This part closes the electronics hub of a small four-rotor toy and keeps its motors down. Datum: hub centre, at the frame's top edge.

- Frame's edge: 18 mm radius, drawn out 1.3 mm to front and rear, 9 mm blends into four diagonal arms 7 mm wide.
- Motors: 7 mm cans at radius 30.4 mm, tops at +5 mm, each with a 2.5 mm nose. Propeller hubs turn from +6.3 mm up. Leads leave each can toward the centre at edge height.
- Cups at radius 37.7 mm on the diagonals: 3.4 mm wide at their floor, at −2.4 mm. 1.4 mm tapping screws rise 3.8 mm from it.
- A 3 mm lamp on the axis reaches +7.2 mm and must show. Wiring near it reaches +3.1 mm.
- Channels for leads run out from the hub to front and rear, 7.8 mm wide outside and 5.4 mm inside. Their walls end at edge height up to radius 21.7 mm and at +1.6 mm beyond; the leads reach +1.2 mm at the hub.

The board gets warm. Fitters must see that the front right and rear left arms carry clockwise propellers. It gives the toy its face. 200,000 a year.

The cover follows the frame's outline as a 1 mm ABS shell with its top at +3 mm. It is injection moulded in a two-plate tool; a polished cavity gives the gloss under the lacquer. To front and rear a tongue roofs the root of the channel out to radius 21.5 mm, 0.2 mm short of the higher walls; its underside at +1.7 mm clears the leads.

Over each motor stands a collar up to +6 mm. Its 5.6 mm hole clears the nose but not the 7 mm can, so the motor can't climb out, and 0.3 mm remains below the propeller hub. A notch on the inner side lets the leads through.

Four bosses, 3.2 mm thick, reach down into the cups. They are 4.1 mm long with a 1.1 mm pilot right through, so the 3.8 mm of screw never bottoms.

The middle rises to +7 mm as a faceted cap, which clears the wiring. The lamp's tip stands 0.2 mm proud in a 3.3 mm window. A mask in 0.35 mm relief makes the face, and three slots below it air the board. Raised dots mark the two clockwise arms.

CAD program (CadQuery, mm):

```python
"""Hub cover. The frame's top edge, zero in the brief, is z = 21 here; the front is toward -y."""

from math import atan, cos, degrees, hypot, radians, sin, sqrt
import cadquery as cq

HEIGHT = 50
WALL = 1
PIP_D, PIP_H = 1.2, 0.3  # raised dots pair the clockwise propellers with their arms
DIAGONALS = (45, 135, 225, 315)  # motor arms
ON_FLOOR = (True, True, False)
DECK_Z = 21  # top of the hub and the arms; the cover stands on it
HUB_R, HUB_LONG, HUB_BLEND = 18, 1.3, 9  # the hub is drawn out by HUB_LONG to front and rear
MOTOR_ARM_W = 7
EAR_R, EAR_D, EAR_TOP_Z = 37.7, 3.2, 22.7  # the cover's screw bosses, outside the motors
EAR_BOTTOM_Z = 18.6
ROTOR_XY = 21.5  # half the side of the rotor square
ROTOR_R = ROTOR_XY * sqrt(2)
MOTOR_D = 7
MOTOR_TOP_Z = 26
SOCKET_D = 9.3
DUCT_W = 1.6
ROTORS = {  # name: direction of its arm, sense from above (1 is anticlockwise), angle of the blades
    "front left": (225, 1, 61),
    "front right": (315, -1, 151),
    "rear right": (45, 1, 49),
    "rear left": (135, -1, 127),
}
LED_D = 3
CHANNEL_W = 7.8
CHANNEL_ROOM = 5.4
COVER_TOP_Z = 24
COLLAR_TOP_Z = MOTOR_TOP_Z + WALL
COLLAR_HOLE_D = 5.6
CAP_R, CAP_TOP_Z = 14.5, 28.2  # the faceted cap
CAP_KNEE_R, CAP_KNEE_Z, CAP_FACETS = 9.5, 26.8, 8
TONGUE_R = 21.5
RELIEF = 0.35  # the mask on the cap stands out by this much; its right half is a brow, an eye and a cheek
MASK = [
    [(0, 4), (8.2, 5.8), (8, 6.9), (0, 5.2)],
    [(3, 3.4), (7.8, 4.5), (8.2, 0), (5.8, -3.4), (3, -0.9)],
    [(1.8, -1.6), (7, -6.2), (6.3, -7), (1.8, -3)],
]
PUPIL_AT, PUPIL_L, PUPIL_W = (5.4, 0.4), 3.6, 1.4
GILL_R, GILL_L, GILL_W, GILL_PITCH = 11.5, 2.6, 0.9, 2  # three short ribs on each of the two front corner facets
GRILLE_AT, GRILLE_L, GRILLE_W, GRILLE_PITCH = (0, -9.1), 8, 1.05, 2.1  # three slots under the mask air the board
ARM_PIP_R = 23
PILOT_D = 1.1


def polar(r, angle):
    return r * cos(radians(angle)), r * sin(radians(angle))


def level(z, x=0):
    """A horizontal workplane at height z, x out from the centre."""
    return cq.Workplane("XY", origin=(x, 0, z))


def cone(r_bottom, r_top, height, z, x=0):
    return cq.Workplane(obj=cq.Solid.makeCone(r_bottom, r_top, height, cq.Vector(x, 0, z)))


def turn_about_z(body, angle):
    return body.rotate((0, 0, 0), (0, 0, 1), angle)


def hub_outline(height, inset=0):
    """The hub and its four motor arms, raised from the deck."""
    hub_d = 2 * (HUB_R - inset)
    body = level(DECK_Z).slot2D(2 * HUB_LONG + hub_d, hub_d, 90).extrude(height)
    arm = level(DECK_Z).rect(2 * ROTOR_R, MOTOR_ARM_W - 2 * inset).extrude(height)
    for angle in DIAGONALS[:2]:
        body = body.union(turn_about_z(arm, angle))

    def at_arm_root(edge):
        c = edge.Center()
        return hypot(c.x, c.y) < HUB_R + HUB_LONG and min(abs(c.x), abs(c.y)) > 2 * HUB_LONG

    return body.edges("|Z").filter(at_arm_root).fillet(HUB_BLEND + inset)


def faceted_cap(inset=0):
    """The low cap over the board: a round skirt with eight facets, and eight more on top."""
    skirt = degrees(atan((CAP_KNEE_Z - COVER_TOP_Z) / (CAP_R - 1 - CAP_KNEE_R)))
    crown = degrees(atan((CAP_TOP_Z - CAP_KNEE_Z) / CAP_KNEE_R))
    cap = cone(CAP_R + 0.6 - 1.5 * inset, CAP_R - 3 - 1.5 * inset, 6, COVER_TOP_Z - WALL - inset / 2)
    for k in range(CAP_FACETS):
        for slope, turn in ((skirt, k), (crown, k + 0.5)):
            angle = 360 * turn / CAP_FACETS
            normal = cq.Vector(*polar(sin(radians(slope)), angle), cos(radians(slope)))
            origin = cq.Vector(*polar(CAP_KNEE_R, angle), CAP_KNEE_Z) - normal * inset
            facet = cq.Plane(origin=origin, normal=normal)
            cap = cap.cut(cq.Workplane(facet).rect(80, 80).extrude(20))
    return cap


cover = hub_outline(COVER_TOP_Z - DECK_Z).faces(">Z").edges().fillet(1)
cover = cover.union(faceted_cap())

mask_h = CAP_TOP_Z + RELIEF - COVER_TOP_Z
half_mask = level(COVER_TOP_Z)
for corners in MASK:
    half_mask = half_mask.polyline(corners).close()
half_mask = half_mask.pushPoints([PUPIL_AT]).slot2D(PUPIL_L, PUPIL_W, 90).extrude(mask_h)
gills = level(COVER_TOP_Z, GILL_R).rarray(1, GILL_PITCH, 1, 3).rect(GILL_L, GILL_W).extrude(mask_h)
half_mask = half_mask.union(turn_about_z(gills, -45))
mask = half_mask.union(half_mask.mirror("YZ")).intersect(faceted_cap(-RELIEF))
cover = cover.union(mask)

# tongues over the roots of the wide channels
cover = cover.union(level(DECK_Z).box(CHANNEL_W, 2 * TONGUE_R, COVER_TOP_Z - DECK_Z - 0.3, centered=ON_FLOOR))
cover = cover.cut(hub_outline(COVER_TOP_Z - WALL - DECK_Z, WALL))
cover = cover.cut(faceted_cap(WALL))
cover = cover.cut(level(DECK_Z).box(CHANNEL_ROOM, 2 * TONGUE_R, COVER_TOP_Z - DECK_Z - 0.3 - WALL, centered=ON_FLOOR))

# collars over the motors, and the screw bosses beyond them
bosses = (
    cone(SOCKET_D / 2 + 0.05, SOCKET_D / 2 - 0.05, COLLAR_TOP_Z - DECK_Z, DECK_Z, ROTOR_R)
    .faces(">Z")
    .edges()
    .fillet(0.6)
    .union(level(DECK_Z, (ROTOR_R + EAR_R) / 2).box(EAR_R - ROTOR_R, EAR_D - 1, 1.2, centered=ON_FLOOR))
    .union(cone(EAR_D / 2 - 0.1, EAR_D / 2, DECK_Z - EAR_BOTTOM_Z, EAR_BOTTOM_Z, EAR_R))
    .union(cone(EAR_D / 2, EAR_D / 2 - 0.1, EAR_TOP_Z - DECK_Z, DECK_Z, EAR_R))
)
pilot = (
    level(EAR_BOTTOM_Z, EAR_R)
    .circle(PILOT_D / 2)
    .extrude(EAR_TOP_Z - EAR_BOTTOM_Z)
    .union(cone(PILOT_D / 2 + 0.2, PILOT_D / 2, 0.2, EAR_BOTTOM_Z, EAR_R))
)
socket = (
    cone(MOTOR_D / 2 + 0.25, MOTOR_D / 2 + 0.15, MOTOR_TOP_Z - DECK_Z, DECK_Z, ROTOR_R)
    .union(level(MOTOR_TOP_Z, ROTOR_R).circle(COLLAR_HOLE_D / 2).extrude(WALL))
    # way for the leads
    .union(level(DECK_Z, ROTOR_R - SOCKET_D / 2).box(3, DUCT_W + 0.3, 1.2, centered=ON_FLOOR))
)
for angle in DIAGONALS:
    cover = cover.union(turn_about_z(bosses, angle))
    cover = cover.cut(turn_about_z(pilot, angle)).cut(turn_about_z(socket, angle))

grille = (
    cq.Workplane("XY", origin=(*GRILLE_AT, DECK_Z))
    .rarray(1, GRILLE_PITCH, 1, 3)
    .slot2D(GRILLE_L, GRILLE_W)
    .extrude(HEIGHT)
)
cover = cover.cut(grille)
cover = cover.cut(level(DECK_Z).circle(LED_D / 2 + 0.15).extrude(HEIGHT))  # window of the status lamp

pip = cone(PIP_D / 2, PIP_D / 2 - 0.1, PIP_H, COVER_TOP_Z, ARM_PIP_R)
for arm, sense, _ in ROTORS.values():
    if sense < 0:
        cover = cover.union(turn_about_z(pip, arm))

result = cover
```
